Ten times a year we need the deck that joins a robot arm's shoulder to its turning spindle. Take the spindle axis as x = y = 0. Below, the spindle offers a 31 mm face with an 8 mm pilot, 4 mm high, and four M4 threads on a 16 mm circle at 45°. Above stand two upright plates, 6.35 mm thick, centred at y = −27.3 and +27.3. Their lower edges have M3 threads at x = −64, −30 and 4, with one more at 46 in the first plate. Their 3 mm dowel holes are at x = −47 and 60 in the first, −47 and −13 in the second. A 4 mm stop pin must hang at x = −40.5, y = 0. A fixed housing, 72 mm across, lies only 1.15 mm below the spindle's face. Two fixed 4 mm stop pins, 40.5 mm from the axis, stand just as high as the housing. The arm tilts the deck with 9.5 N m and weighs 55 N.

With 1.15 mm of air underneath, no screw head may stand below the deck. The seven screws for the upright plates are therefore countersunk from below, while the four M4 spindle screws enter from the top.

I mill it from 6.35 mm 6061-T6 plate. If the whole 9.5 N m crossed the section through two countersinks, about 52 mm of metal, the stress would be 9,500 / (52 × 6.35² / 6) = 27 MPa. All holes are made from the underside in one clamping, so pilot, dowels and stop pin agree. The outline follows with the plate screwed down.

The deck is 144.5 × 65 mm, just wider than the upright plates. An 85 mm round in the middle covers the bearing housing and the stop pins' circle. The dowel and stop-pin holes are 0.02 mm under size, so the pins press in and stay. Corners have a 4 mm radius.

CAD program (FreeCAD, mm):

```python
"""Platform. Z counts from the bench: the underside, which lies on the spindle's face, is at 54.15."""

import math
import FreeCAD as App
import Part
from FreeCAD import Vector

SHOULDER_X = -30
STOP_PIN = 4
BASE_STOP_R = 40.5
PLATE = 6.35
M3, M4 = 3, 4
CLEAR = {M3: 3.4, M4: 4.5}
SUNK_HEAD = {M3: (6.72, 2), M4: (8.96, 2.5)}  # ISO 10642: head, key
PRESS = 0.02
SPINDLE_SCREW_R = 8
SPINDLE_PILOT = 8
PLATFORM_TOP, PLATFORM_R, PLATFORM_W, PLATFORM_RIGHT = 60.5, 42.5, 65, 72
PLATFORM_Z = PLATFORM_TOP - PLATE
CHEEK_GAP = 48.3
CHEEK_R = 42.5
CHEEK_IN = CHEEK_GAP / 2
FRONT_FEET = (-64, -30, 4, 46)
REAR_FEET = (-64, -30, 4)
FRONT_DOWELS = (-47, 60)
REAR_DOWELS = (-47, -13)
CHEEK_DOWEL = 3


def polar(r, angle):
    return r * math.cos(math.radians(angle)), r * math.sin(math.radians(angle))


def ring_of(r, count, start=0):
    return [polar(r, start + 360 * k / count) for k in range(count)]


def drill(shape, spots, d, z0, z1):
    return shape.cut([Part.makeCylinder(d / 2, abs(z1 - z0), Vector(x, y, min(z0, z1))) for x, y in spots])


def cone(shape, spots, d, z, into, depth):
    """A 90 degree mouth, d across in the face at z; into is +1 or -1, the way into the piece."""
    return shape.cut([Part.makeCone(d / 2, d / 2 - depth, depth, Vector(x, y, z), Vector(0, 0, into))
                      for x, y in spots])


def countersink(shape, spots, size, z, through):
    into, head = (1 if through > z else -1), SUNK_HEAD[size][0]
    shape = drill(shape, spots, CLEAR[size], z, through)
    return cone(shape, spots, head, z, into, (head - CLEAR[size]) / 2)


TURRET_STOP = [(-BASE_STOP_R, 0)]
SPINDLE_TOP_SCREWS = ring_of(SPINDLE_SCREW_R, 4, 45)
CHEEK_MID = CHEEK_IN + PLATE / 2
PLATFORM_SCREWS = [(x, -CHEEK_MID) for x in FRONT_FEET] + [(x, CHEEK_MID) for x in REAR_FEET]
PLATFORM_DOWELS = [(x, -CHEEK_MID) for x in FRONT_DOWELS] + [(x, CHEEK_MID) for x in REAR_DOWELS]
CENTRE = [(0, 0)]

left = SHOULDER_X - CHEEK_R
part = Part.makeBox(PLATFORM_RIGHT - left, PLATFORM_W, PLATE, Vector(left, -PLATFORM_W / 2, PLATFORM_Z))
part = part.fuse(Part.makeCylinder(PLATFORM_R, PLATE, Vector(0, 0, PLATFORM_Z))).removeSplitter()
# the upright edges: four corners, and four where the disc meets the long sides
part = part.makeFillet(4, [e for e in part.Edges if e.BoundBox.ZLength > PLATE / 2])

part = drill(part, CENTRE, SPINDLE_PILOT, PLATFORM_Z, PLATFORM_TOP)
part = drill(part, SPINDLE_TOP_SCREWS, CLEAR[M4], PLATFORM_Z, PLATFORM_TOP)
part = countersink(part, PLATFORM_SCREWS, M3, PLATFORM_Z, PLATFORM_TOP)
part = drill(part, PLATFORM_DOWELS, CHEEK_DOWEL - PRESS, PLATFORM_Z, PLATFORM_TOP)
part = drill(part, TURRET_STOP, STOP_PIN - PRESS, PLATFORM_Z, PLATFORM_TOP)

result = part
Part.show(result)
```
